A ball bearing of 17 mm outside diameter sits in a plate and stands 0.23 to 0.37 mm proud of its face; this part must press it against its shoulder so that a thrust of 79 N towards the part never lifts it. Only the outer ring may be touched, which is solid outside radius 7.2 mm, while a hub of 8.4 mm turns in the middle at up to 6000 rpm. The plate offers two M2 threads, 11.4 mm either side of the axis; at right angles to them two plastic bosses begin 11.3 mm from the axis, and a wall surrounds everything at radius 14, or 13 away from the M2 threads; 50,000 are needed a year.

The bearing's height varies by 0.14 mm, so a stiff ring would either leave play or overload its screws. This one is a flat spring, stamped from hard 301 strip 0.8 mm thick.

Its opening of 17.6 mm clears the bearing, except at two lips that reach in to radius 7.4. They lie midway between the screws, so the four arcs from screw to lip bend. At an estimated 480 N/mm the ring presses with 0.23 × 480 = 110 N at least and 178 N at most. The arcs may prove softer, and then as little as 90 N is left against 79, so the force must be measured.

The ring is 24 mm across, with flats 22 mm apart that pass the bosses with 0.3 mm to spare. Ears of 2.4 mm radius surround the 2.3 mm screw holes and reach to radius 13.8.

The part in build123d (millimetres):

```python
"""Bearing retainer. A spring ring, flat as stamped. It bends in the four arcs between its screws and its lips."""

from build123d import *

frame = 40
clearance = {2: 2.3, 2.5: 2.8, 3: 3.3}
retainer_t, retainer_d, retainer_w, retainer_hole, retainer_screw_r, retainer_ear_r = 0.8, 24, 22, 17.6, 11.4, 2.4
lip_r, lip_reach, lip_blend = 3, 7.4, 2  # the retainer's two lips, midway between its screws


def retainer_outline():
    """Its flats pass the two plastic bosses."""
    with BuildSketch() as sketch:
        Circle(retainer_d / 2)
        Rectangle(frame, retainer_w, mode=Mode.INTERSECT)
        SlotCenterToCenter(2 * retainer_screw_r, 2 * retainer_ear_r)
        fillet(sketch.vertices().filter_by(lambda v: 1 < abs(v.Y) < retainer_w / 4), 1.5)
    return sketch.sketch


def retainer_opening():
    """Clear of the bearing, but for two lips."""
    with BuildSketch() as sketch:
        Circle(retainer_hole / 2)
        with GridLocations(0, 2 * (lip_reach + lip_r), 1, 2):
            Circle(lip_r, mode=Mode.SUBTRACT)
        fillet(sketch.vertices().filter_by(lambda v: abs(v.Y) > lip_reach), lip_blend)
    return sketch.sketch


with BuildPart() as retainer:
    extrude(retainer_outline(), amount=retainer_t)
    extrude(retainer_opening(), amount=retainer_t, mode=Mode.SUBTRACT)
    with GridLocations(2 * retainer_screw_r, 0, 2, 1):
        Hole(clearance[2] / 2)

result = retainer.part
```
